A small hoist winds 200 mm of 0.4 mm braided line on this spool, lifting 0.7 N at no less than 50 mm/s, from a servo that turns at 500 degrees/s and gives 60 N mm, or 180 N mm at stall. It bolts against a driven flange, whose face is the datum; that flange has two holes, 2.6 mm across and 2.6 mm deep, 5.8 mm either side of the axis. An M2 × 20 screw comes in from the free end. A hinged guide, 5.2 mm thick, surrounds the line from 1 to 6.2 mm off the datum and leaves a radius of 8.3 mm free, or 7.8 mm when it swings back on a slack line, and its hinge begins 16 mm from the axis. The line's end must hold at stall. The yearly need is five, for a dry cabinet.

At 500 degrees/s, 50 mm/s needs a winding radius of at least 5.7 mm, and the guide leaves at least 7.8 mm. A 14 mm core winds at 7.2 mm: 63 mm/s, and 45 mm a turn. The 200 mm take 4.4 turns, which fit in one layer. At stall the line pulls with 180 / 7.2 = 25 N.

The groove is 10 mm wide. Beyond the guide that leaves 3.8 mm, where the line's fastening can stand without touching it. The line is tied round a 2.5 mm bridge between two 1.5 mm holes in the end flange, so no glue or clamp is needed.

That flange is 30 mm across, 1 mm short of the hinge, and 4.8 mm thick. The screw's head sinks 2 mm into it.

Two 2.2 mm pegs on the core's end take the torque. I print the spool in PETG on its flange with the pegs upward, so only the narrow ceiling of the screw's recess overhangs.

CAD program (FreeCAD, mm):

```python
"""Spool. Its free end is at z = 0; the core meets the driven flange's face, the datum, at z = 14.8."""

import FreeCAD as App
import Part
from FreeCAD import Vector

SCREW_CLEAR = 2.3
SCREW_SINK = 4.2
LEAD_IN = 0.3
SPOOL_D = 30
FLANGE_T = 4.8
GROOVE_W = 10
CORE_D = 14
PEG_D = 2.2
PEG_L = 2.2
PEG_R = 5.8
SPOOL_SINK = 2
KNOT_HOLE = 1.5
KNOT_PITCH = 4

flange = Part.makeCylinder(SPOOL_D / 2, FLANGE_T)
core = Part.makeCylinder(CORE_D / 2, GROOVE_W, Vector(0, 0, FLANGE_T))
pegs = [
    Part.makeCylinder(PEG_D / 2, PEG_L, Vector(0, side * PEG_R, FLANGE_T + GROOVE_W))
    for side in (-1, 1)
]
spool = flange.multiFuse([core] + pegs).removeSplitter()

top = FLANGE_T + GROOVE_W + PEG_L
spool = spool.makeChamfer(LEAD_IN, [e for e in spool.Edges if abs(e.CenterOfMass.z - top) < 0.01])

holes = [
    Part.makeCylinder(SCREW_SINK / 2, SPOOL_SINK),
    Part.makeCylinder(SCREW_CLEAR / 2, top),
]
for y in (0, -KNOT_PITCH):  # the line's end is tied round the bridge between these holes
    holes.append(Part.makeCylinder(KNOT_HOLE / 2, top, Vector(CORE_D / 2 + KNOT_HOLE, y, 0)))
for hole in holes:
    spool = spool.cut(hole)

result = spool.removeSplitter()
Part.show(result)
```
